- Spans the short side of a three-level rack on a mobile robot, between two 30 mm square posts whose facing sides are 380 mm apart.
- Each end is drawn to its post by a bought hidden connector: a 12 mm anchor along the rail's axis, and a 16 mm cross bush 20 mm from the end, whose set screw is turned from outside. The bush ends 8.3 mm past the axis. It pulls 6 kN.
- A 3 mm shelf enters one face, and in some places a 3 mm panel enters a neighbouring face. Both sit in gaskets made for an 8 mm slot that is 16.5 mm wide inside and 6.5 mm deep.
- Load: up to 830 N spread along the rail, when all the goods stand right beside it.
- The other two faces are outside and get wiped down.
- 3,000 a year; light and scratch-resistant.

Slots, a round core and closed outer faces all run the full length, so an extrusion gives them at once. I take 6063-T6, saw it to 380 mm, drill it and anodise it against scratches.

The section is 30 x 30, flush with the posts. Two neighbouring faces have 8 mm slots for shelf and panel; the other two are closed and wipe clean. A 12 mm core takes the anchors.

Near each end a 16 mm hole enters through a closed face, opposite one of the slots, with its centre 20 mm in. It is 23.5 deep at full diameter, just to the far slot's floor, so the bush sits flush and the slot's lips stay whole.

The connector's 6 kN presses on about 420 mm² of section: 14 MPa. Spread goods bend the rail with 830 x 0.38 / 8 = 39 Nm, roughly 17 MPa. Both are small for this alloy.

The model, in build123d:

```python
"""End rail."""

from build123d import *

PAD_Y = 205
PROFILE, PROFILE_WALL, SLOT, SLOT_ROOM, SLOT_LIP, SLOT_FLOOR, CORE_D = 30, 2, 8, 16.5, 2.5, 8.5, 12
ANCHOR_AT = 20
CROSS_BUSH_D = 16
END_RAIL = 2 * PAD_Y - PROFILE
BOTH = (1, -1)
EY = Vector(0, 1, 0)
ON = (Align.CENTER, Align.CENTER, Align.MIN)
CUT = Mode.SUBTRACT


def facing(origin, z):
    return Plane(origin, z_dir=z).location


def rect(x0, x1, y0, y1, r=0, mode=Mode.ADD):
    with Locations(((x0 + x1) / 2, (y0 + y1) / 2)):
        if r:
            RectangleRounded(abs(x1 - x0), abs(y1 - y0), r, mode=mode)
        else:
            Rectangle(abs(x1 - x0), abs(y1 - y0), mode=mode)


def boss(d, length, way, *spots, mode=Mode.ADD):
    with Locations([facing(spot, way) for spot in spots]):
        Cylinder(d / 2, length, align=ON, mode=mode)


def drilled(d, depth, way, *spots, mode=CUT):
    """Blind holes that end in the point of a 118 degree drill."""
    boss(d, depth, way, *spots, mode=mode)
    with Locations([facing(Vector(spot) + way.normalized() * depth, way) for spot in spots]):
        Cone(d / 2, 0, 0.3 * d, align=ON, mode=mode)


def profile_section():
    """30 x 30 with 8 mm slots toward +X and +Y; the other two faces are closed."""
    wide = SLOT_ROOM / 2
    with BuildSketch() as section:
        RectangleRounded(PROFILE, PROFILE, 2)
        Circle(CORE_D / 2, mode=CUT)
        for start, roof in ((0, PROFILE / 2 - SLOT_LIP), (180, PROFILE / 2 - PROFILE_WALL)):
            with PolarLocations(0, 2, start, 180):
                Polygon((SLOT_FLOOR, 1 - wide), (SLOT_FLOOR + 1, -wide), (roof, -wide), (roof, wide), (SLOT_FLOOR + 1, wide),
                        (SLOT_FLOOR, wide - 1), align=None, mode=CUT)
        with GridLocations(23, 23, 2, 2):
            RectangleRounded(3.6, 3.6, 0.8, mode=CUT)
        rect(SLOT_FLOOR + 1, PROFILE, -SLOT / 2, SLOT / 2, mode=CUT)
        rect(-SLOT / 2, SLOT / 2, SLOT_FLOOR + 1, PROFILE, mode=CUT)
    return section.sketch


length = END_RAIL

with BuildPart() as rail:
    extrude(profile_section(), length / 2, both=True)
    drilled(CROSS_BUSH_D, PROFILE / 2 + SLOT_FLOOR, EY, *[(0, -PROFILE / 2, s * (length / 2 - ANCHOR_AT)) for s in BOTH])

result = rail.part
```
